A cable chain follows a moving carriage and is fixed to an arm above it. The arm needs a post, one per machine and twelve a year.

Datum is the carriage's top face at the post's axis. The carriage plate is 25 mm thick, and a 13.5 mm hole for an M12 screw from below comes up at the datum. The arm is a 45 mm slotted aluminium bar that lies across the top of the post, with its underside 235 mm up. A corner bracket with M8 slot screws joins the two. The chain is fastened 115 mm to one side of the post's axis, 280 mm up, and pulls along the line of its pins, 25 mm higher.

In a hard stop the chain and its cables pull with about 100 N along the travel. That bends the post and also tries to turn it.

One screw has to hold this post down and stop it turning, so the foot should be broad and the thread deep. A 45 x 45 mm slotted profile in 6063-T6 has both a square foot and a core hole that is already the right size for M12.

The foot is tapped 25 mm deep, and a 45 mm screw through the 25 mm plate fills 20 mm of it. The pull bends the post with 100 x 0.305 = 30.5 Nm. Over the 22.5 mm from screw to edge, that is 1.4 kN in the M12. The twist is 100 x 0.115 = 11.5 Nm, which friction under the foot has to hold, so the screw must be tight.

The top is sawn square at 235 mm as a seat for the arm. The bracket uses the post's own slots, so the tapped core is the only machining.

The part in OpenSCAD (millimetres):

```openscad
// Chain post.

$fn = 96;

// 45 series profile
cell = 45;
mouth = 10;
lip = 4.5;
chamber = 20;
straight = 7.5;
depth = 12.5;
core = 10.2;
wall = 2.2;

BASE_H = 160;
POST = 90;
POST_L = 1500;
POST_TOP = BASE_H + POST_L;
BEAM_TOP = POST_TOP + POST;
RISER_L = 135;
SHELF_TOP = BEAM_TOP + RISER_L + 45;
GUIDE_H = 37;
CORE_THREAD = 25;
SEAT_CUT = 2;  // milled off the carriage plate's underside where it rests on its guides
DECK_Z = BEAM_TOP + GUIDE_H - SEAT_CUT;
DECK_T = 25;
DECK_TOP = DECK_Z + DECK_T;
CHAIN_R = 80;
CHAIN_ARM_TOP = SHELF_TOP + 2 * CHAIN_R;

length = CHAIN_ARM_TOP - 45 - DECK_TOP;
eps = 0.01;

// T-slot, open towards +y, with its mouth at y = 0
module slot() {
    floor_x = chamber / 2 - (depth - straight);
    half = [
        [floor_x, -depth],
        [chamber / 2, -straight],
        [chamber / 2, -lip],
        [mouth / 2, -lip],
        [mouth / 2, 1]
    ];
    polygon(concat(half, [for (i = [len(half) - 1 : -1 : 0]) [-half[i][0], half[i][1]]]));
}

module profile_section() {
    corner = (cell - chamber) / 2 - 2 * wall;
    corner_at = cell / 2 - wall - corner / 2;
    difference() {
        offset(r = 2) square(cell - 4, center = true);
        for (a = [0 : 90 : 270])
            rotate(a) {
                translate([0, cell / 2]) slot();
                translate([corner_at, corner_at]) square(corner, center = true);
            }
        circle(d = core);
    }
}

difference() {
    linear_extrude(height = length) profile_section();
    translate([0, 0, -eps]) cylinder(d = 12, h = CORE_THREAD + eps);
}
```
